- Front skin of a pump drive's control panel: the user presses eight keys through it and sees a display and five lamps. Indoor use, bare fingers; 20,000 a year.
- Datum: x from the drive's middle, y up, z from the floor of the panel recess, in mm.
- Recess: 59 × 63, centred at (0, 10.6), 0.4 deep.
- Key openings in the floor, 12.3 × 8.8 with 1.4 corners: x -17.4, 0 and 17.4 at y 10.3 and at y -1.7; x ±13.3 at y -14.3.
- A switch plunger behind each opening ends at z 0.45 and moves 0.25 at 2 N. It must not be pressed at rest.
- Display opening 42.6 × 14.8 at (0, 27). Lamp openings 3.6 across at y 38, pitch 8.2.
- A separate red filter, flush with the floor, closes display and lamp openings from behind.

One flexible film can be all eight keys at once. Polycarbonate 0.254 mm thick forms well when warm. It tires sooner than polyester, but a pump's panel is seldom pressed. It is drawn over a tool, and then a die cuts the openings, as film this thin would lift and fray under a router.

The sheet is 58.4 × 62.4 mm, which leaves 0.3 mm all round in the recess. Each key rises 0.6 mm with sides at 45°. Its back then lies 0.15 mm above the plunger, so nothing is pressed at rest. A full press takes 0.4 mm, and the key is still 0.2 mm above the recess floor.

The window is cut to 41.4 × 13.6 mm and the lamp holes to 2.2 mm, smaller than the openings behind, so the film hides the housing's edges. At least 3 mm of flat film stays between neighbouring keys, and between lamps and window, for the adhesive.

The part in build123d (millimetres):

```python
"""Overlay."""

from math import tan, radians
from build123d import *

PANEL = (59, 63)
PANEL_Y = 10.6
OVERLAY = (PANEL[0] - 0.6, PANEL[1] - 0.6)
WINDOW = (41.4, 13.6)
WINDOW_R = 0.6
WINDOW_Y = 27
FILM = 0.254
KEYS = [(x, y) for y in (10.3, -1.7) for x in (-17.4, 0, 17.4)] + [(-13.3, -14.3), (13.3, -14.3)]
KEY, KEY_R, KEY_RISE = (12.3, 8.8), 1.4, 0.6
LAMPS, LAMP_SPOT = [(8.2 * k, 38) for k in range(-2, 3)], 2.2
DOWN = (Align.CENTER, Align.CENTER, Align.MAX)


def overlay_skin(z):
    """All that lies under the embossed overlay's back (z = 0) or front (z = FILM)."""
    grow = (z - FILM) * tan(radians(45 / 2))
    with BuildPart(mode=Mode.PRIVATE) as skin:
        with Locations((0, PANEL_Y, z)):
            Box(*OVERLAY, 2, align=DOWN)
        with BuildSketch(Plane.XY.offset(z)):
            with Locations(*KEYS):
                RectangleRounded(KEY[0] + 2 * grow, KEY[1] + 2 * grow, KEY_R + grow)
        extrude(amount=KEY_RISE, taper=45)
    return skin.part


with BuildPart() as overlay:
    add(overlay_skin(FILM))
    add(overlay_skin(0), mode=Mode.SUBTRACT)
    with BuildSketch():
        with Locations((0, WINDOW_Y)):
            RectangleRounded(*WINDOW, WINDOW_R)
        with Locations(*LAMPS):
            Circle(LAMP_SPOT / 2)
    extrude(amount=FILM, mode=Mode.SUBTRACT)

result = overlay.part
```
